On the undriven side of a knee brace, one part must both hinge on the thigh frame and hold a sliding shank upright.

Datum: knee axis, at the face that bears on the hinge's thrust washer; u toward the leg, y back, z up.

- Thigh frame: plate face at u = −1, turning 110 degrees over this part. Pivot pin 8 mm, ending in an M5 thread.
- Shin frame: rests at u = 7.5 from the leg side. M5 screws at (y, z) = (−19, −4) and (−19, −20), 3 mm dowels at (−17, 2.5) and (−19, −12).
- Upright: 16 × 8 mm, u = 7.5 to 15.5, top between z = −26 and −106. M6 lock screw at z = −124.
- Closing plate: four M3 at y = ±12, z = −120 and −144.
- Strap round the slideway's mouth: one M3 screw from behind, at u = 11.5, z = −132.
- Loads: 1,200 N along the upright, 20 Nm about the knee axis.
- 23 per year.

Hinge and slideway share one block, so that the upright stays true to the pivot. Aluminium 7075 is milled from plate in two set-ups, with a third for a strap screw's thread in its rear side.

Round the pivot the part thins to a 5 mm leaf, 3.5 mm back from the thigh frame's plate, so only the 16 mm boss touches the washer. The pin's 8 mm journal enters 6 mm deep; the M5 thread lies beyond, out of the shear.

The two dowels are 14.6 mm apart. 20 Nm puts 1,370 N on each. With 4 mm of each dowel in the leaf, that is 1,370 / (3 × 4) = 114 MPa.

The slideway is 16.1 × 8.1 mm and open toward the leg. Its side walls are 2.5 mm, growing to 7.5 at the mouth for the closing plate's screws. Behind the upright the wall is 8 mm at the lock screw, for its thread. Two holes in that wall let grease in.

CAD program (build123d, mm):

```python
"""Inner socket. The black block under the inner knee: hinge leaf and socket in one.

x runs away from the leg, and the face that bears on the thrust washer is at x = 91.5, so the datum's u is 91.5 - x; y and z are the datum's own.
"""

import math
from build123d import *

SHORTEN = 50
MID_X = -6.5  # the plane half-way between the uprights
DOWEL_PRESS = {3: 2.98, 4: 3.98}  # reamed for m6 dowels in the piece that keeps them; their other holes are slip fits
BAR_T, OUTER_BAR_W, INNER_BAR_W, BAR_PLAY = 8, 28, 16, 0.1
BAR_X = 86.5  # each upright's middle from MID_X, where it slides
MOUTH_Z, CAP_H, CAP_T, CAP_FLANGE = -150, 36, 3, 7.5
BAR_TOP = -76
LOCK_Z = -124
CAP_SCREW_Z = (MOUTH_Z + 6, MOUTH_Z + CAP_H - 6)
INNER_LEAF, INNER_BOSS, INNER_FACE = (84, 89), (78, 91.5), 92
INNER_STEPS = [(90.5, -61, -34), (INNER_LEAF[1], -34, 0), (88, MOUTH_Z + CAP_H, -83)]
GREASE_PLUGS = [(0, -41.5), (0, -52.5)]  # set screws that close the inner slideway's grease holes
SHIN_INNER_SCREWS = [(-19, -20), (-19, -4)]
SHIN_INNER_DOWELS = [(-17, 2.5), (-19, -12)]
PIN_D = 8
PIN_THREAD = 5
KNEE_PILOT = 6
INNER = 1


def trace(corners, closed):
    """Lines and arcs through corners (u, v) or (u, v, radius): a list of (start, heading, length, turn in radians)."""
    spots, count, bends = [complex(*c[:2]) for c in corners], len(corners), []
    for k, corner in enumerate(corners):
        before, after = spots[k] - spots[k - 1], spots[(k + 1) % count] - spots[k]
        end = not closed and k in (0, count - 1)
        turn = 0 if end else math.atan2((after / before).imag, (after / before).real)
        radius = corner[2] if len(corner) > 2 and abs(turn) > 0.002 else 0
        bends.append((radius, turn, radius * abs(math.tan(turn / 2))))
    steps = []
    for k in range(count if closed else count - 1):
        way = spots[(k + 1) % count] - spots[k]
        radius, turn, cut = bends[(k + 1) % count]
        straight, way = abs(way) - bends[k][2] - cut, way / abs(way)
        assert straight > -1e-6, f"the radii at {corners[k]} and the next corner overlap by {-straight:.2f}"
        if straight > 1e-6:
            steps.append((spots[k] + way * bends[k][2], way, straight, 0))
        if cut > 1e-9:
            steps.append((spots[(k + 1) % count] - way * cut, way, radius * abs(turn), turn))
    return steps


def on_step(step, s, right=0):
    """The point s along one step of a trace, and so far to its right."""
    start, way, length, turn = step
    swing = complex(math.cos(turn * s / length), math.sin(turn * s / length))
    spot = start + (way * (swing - 1) / 1j * length / turn if turn else way * s) - 1j * way * swing * right
    return spot.real, spot.imag


def trace_edges(steps, right=0):
    spots = [[on_step(step, step[2] * f, right) for f in (0, 0.5, 1)] for step in steps]
    return [Edge.make_three_point_arc(a, m, b) if step[3] else Edge.make_line(a, b) for step, (a, m, b) in zip(steps, spots)]


def rounded(corners):
    """The face within corners (u, v, radius)."""
    return Face(Wire(trace_edges(trace(corners, True))))


def oblong(u0, u1, v0, v1, radius=0):
    return rounded([(u, v, radius) for u, v in ((min(u0, u1), min(v0, v1)), (max(u0, u1), min(v0, v1)), (max(u0, u1), max(v0, v1)), (min(u0, u1), max(v0, v1)))])


def disc(d, at=(0, 0)):
    return Pos(*at) * Face(Wire.make_circle(d / 2))


def seat(at, way):
    """A place whose z points along way: where a screw's head bears, and the side that the head is on."""
    return Plane(origin=at, z_dir=way).location


def on_x(x, spots, way):
    return [seat((x, *spot), (way, 0, 0)) for spot in spots]


def slab(x0, x1, face, mode=Mode.ADD):
    """Extrudes a face drawn in y and z from x0 to x1."""
    extrude(Plane.YZ.offset(x0) * face, amount=x1 - x0, dir=(1, 0, 0), mode=mode)


def posts(seats, d, depth, mode=Mode.ADD, above=0):
    """A cylinder under each seat."""
    add([place * Solid.make_cylinder(d / 2, depth + above, Plane.XY.offset(-depth)) for place in seats], mode=mode)


def holes(seats, d, depth, above=0):
    posts(seats, d, depth, Mode.SUBTRACT, above)


def side_x(side, distance):
    """x of what lies so far from the middle plane on the INNER or OUTER side."""
    return MID_X + side * distance


def bar_width(side):
    return INNER_BAR_W if side == INNER else OUTER_BAR_W


def channel_half(side):
    return (bar_width(side) + BAR_PLAY) / 2


def cap_seats(side):
    return on_x(side_x(side, BAR_X - BAR_T / 2 - BAR_PLAY - CAP_T), [(way * (bar_width(side) / 2 + 4), z) for way in (-1, 1) for z in CAP_SCREW_Z], -side)


def keeper_seat(side):
    return seat((side_x(side, BAR_X), bar_width(side) / 2 + CAP_FLANGE, sum(CAP_SCREW_Z) / 2), (0, 1, 0))


def lock_seat(side):
    """The end of the lock screw, with its dog point in the upright."""
    return seat((side_x(side, BAR_X + BAR_T / 2 + 9), 0, LOCK_Z), (side, 0, 0))


def socket_features(side, flange):
    """The channel that an upright slides in, with the threads for its cap and its lock screw."""
    floor, mouth, half = side_x(side, BAR_X + BAR_T / 2), side_x(side, BAR_X - BAR_T / 2 - BAR_PLAY), channel_half(side)
    slab(floor, mouth, rounded([(-half, MOUTH_Z - 1), (half, MOUTH_Z - 1), (half, BAR_TOP + SHORTEN, 3.5), (-half, BAR_TOP + SHORTEN, 3.5)]), Mode.SUBTRACT)
    holes(cap_seats(side), 3, CAP_T + flange)
    holes([lock_seat(side)], 6, 9)
    holes([keeper_seat(side)], 3, CAP_FLANGE)


def socket_walls(side, wall):
    """The outline of the channel's walls, which widen at the mouth for the cap."""
    half, wide, step = bar_width(side) / 2 + wall, bar_width(side) / 2 + CAP_FLANGE, MOUTH_Z + CAP_H
    right = [(wide, MOUTH_Z, 2), (wide, step, 2), (half, step + 8, 7), (half, BAR_TOP + SHORTEN + 3, 5)]
    return rounded(right + [(-y, z, r) for y, z, r in right[::-1]])


SOCKET_MOUTH = side_x(INNER, BAR_X - BAR_T / 2 - BAR_PLAY)
GREASE_SEATS = on_x(INNER_STEPS[0][0], GREASE_PLUGS, 1)

half = INNER_BAR_W / 2 + 2.5
with BuildPart() as socket:
    slab(SOCKET_MOUTH, INNER_FACE, socket_walls(INNER, 2.5))
    for x, low, high in INNER_STEPS:
        slab(x, INNER_FACE, oblong(-20, 20, low, high), Mode.SUBTRACT)
    slab(*INNER_LEAF, rounded([(-half, -40), (half, -40), (half, half, half), (-25, half - 4, 6), (-25, -27, 4), (-half, -27, 6.5)]))
    slab(*INNER_BOSS, disc(16))
    socket_features(INNER, INNER_FACE - SOCKET_MOUTH)
    holes(on_x(INNER_BOSS[1], [(0, 0)], 1), PIN_D, KNEE_PILOT)  # H7 for the pivot pin
    holes(on_x(INNER_BOSS[1], [(0, 0)], 1), PIN_THREAD, INNER_BOSS[1] - INNER_BOSS[0])
    holes(on_x(INNER_LEAF[1], SHIN_INNER_SCREWS, 1), 5, INNER_LEAF[1] - INNER_LEAF[0])
    holes(on_x(INNER_LEAF[1], SHIN_INNER_DOWELS, 1), DOWEL_PRESS[3], INNER_LEAF[1] - INNER_LEAF[0])
    holes(GREASE_SEATS, 3, BAR_T)

result = socket.part
```
